- Holds a pipette's volume setting at each of 50 steps a turn, and lets the user feel every step in both directions.
- It acts on a PA6 ring with a drum 15.3 mm across. On the drum stands a rim 12 mm across and 1.6 mm high, with 50 V-notches 0.25 mm deep.
- Heights are from the drum's top. The frame's shelf lies 1.8 mm above it. A slot 12.5 mm wide runs up through the shelf and is open to the front.
- The spring goes in from the front. Afterwards a housing with a bore of 19.9 mm, on the ring's axis, closes that side.
- It must not turn with the ring or push it sideways.
- Greased, indoors, at room temperature.
- Yearly need: 50,000.

One arm would push the ring sideways on its bearing, so there are two, with nibs on opposite sides. Fifty notches is an even number, so both nibs drop in together.

The piece is injection moulded in acetal, which springs back well and slides on the PA6 ring. Spring arms and body are one moulding.

- **Arms:** 0.9 mm thick and 1.5 mm high, which leaves 0.3 mm under the shelf. They bend over about 5.6 mm.
- **Nibs:** rounded to 0.3 mm, so they ride out of a notch either way. A notch holds them 0.2 mm outward of their moulded place, so they always press. On a crest they stand 0.38 mm out. The strain is then 3 × 0.9 × 0.38 / (2 × 5.6²) = 1.6%, which acetal takes repeatedly.
- **Key:** the front body rises 1.3 mm above the arms and is 12.44 mm wide there. It stands in the shelf's slot and stops the spring from turning.
- **Front:** the curved body lies 0.1 mm inside the housing, which keeps it in.

The part in CadQuery (millimetres):

```python
"""Click spring."""

import math
import cadquery as cq

PLAY = 0.1
HANDLE_R = 11.2
HANDLE_WALL = 2
TAPER = 0.015
BAY_R = 6.2
SHELF_Z = (53.2, 55)
RING_Z = 29
RING_PITCH = 6.5
SCALE_H = 9.4
CLICK_R = 6
SCALE_Z = RING_Z + 2 * RING_PITCH


def skin(z):
    return HANDLE_R + TAPER * z


def bore(z):
    return skin(z) - HANDLE_WALL


def block(x0, x1, y0, y1, z0, z1):
    return cq.Workplane("XY").box(x1 - x0, y1 - y0, z1 - z0, centered=False).translate((x0, y0, z0))


def polar(r, angle):
    return r * math.cos(math.radians(angle)), r * math.sin(math.radians(angle))


def sector(r0, r1, a0, a1):
    mid = (a0 + a1) / 2
    return (
        cq.Workplane("XY")
        .moveTo(*polar(r0, a0))
        .threePointArc(polar(r0, mid), polar(r0, a1))
        .lineTo(*polar(r1, a1))
        .threePointArc(polar(r1, mid), polar(r1, a0))
        .close()
    )


h, outer, inner = SHELF_Z[0] - SCALE_Z - SCALE_H - 0.3, bore(SCALE_Z + SCALE_H) - PLAY, CLICK_R + 0.2
nib = CLICK_R - 0.08  # centre of the nib as moulded; a notch holds it 0.2 further out

nib_root = (
    cq.Workplane("XY")
    .polyline([(inner, -0.6), (inner, 0.6), (nib - 0.2, 0.22), (nib - 0.2, -0.22)])
    .close()
    .extrude(h)
)
nib_tip = cq.Workplane("XY").center(nib, 0).circle(0.3).extrude(h)

spring = (
    sector(8.7, outer, -90, -40)
    .extrude(h + 1.3)
    .cut(block(BAY_R + 0.02, 12, -12, 0, h, h + 2))  # what stands above the arms is a key in the frame
    .union(sector(inner, 8.8, -90, -65).extrude(h))
    .union(block(inner, inner + 0.9, -6.4, 0.6, 0, h))
    .union(nib_root.union(nib_tip))
    .mirror("YZ", union=True)
)

result = spring
```
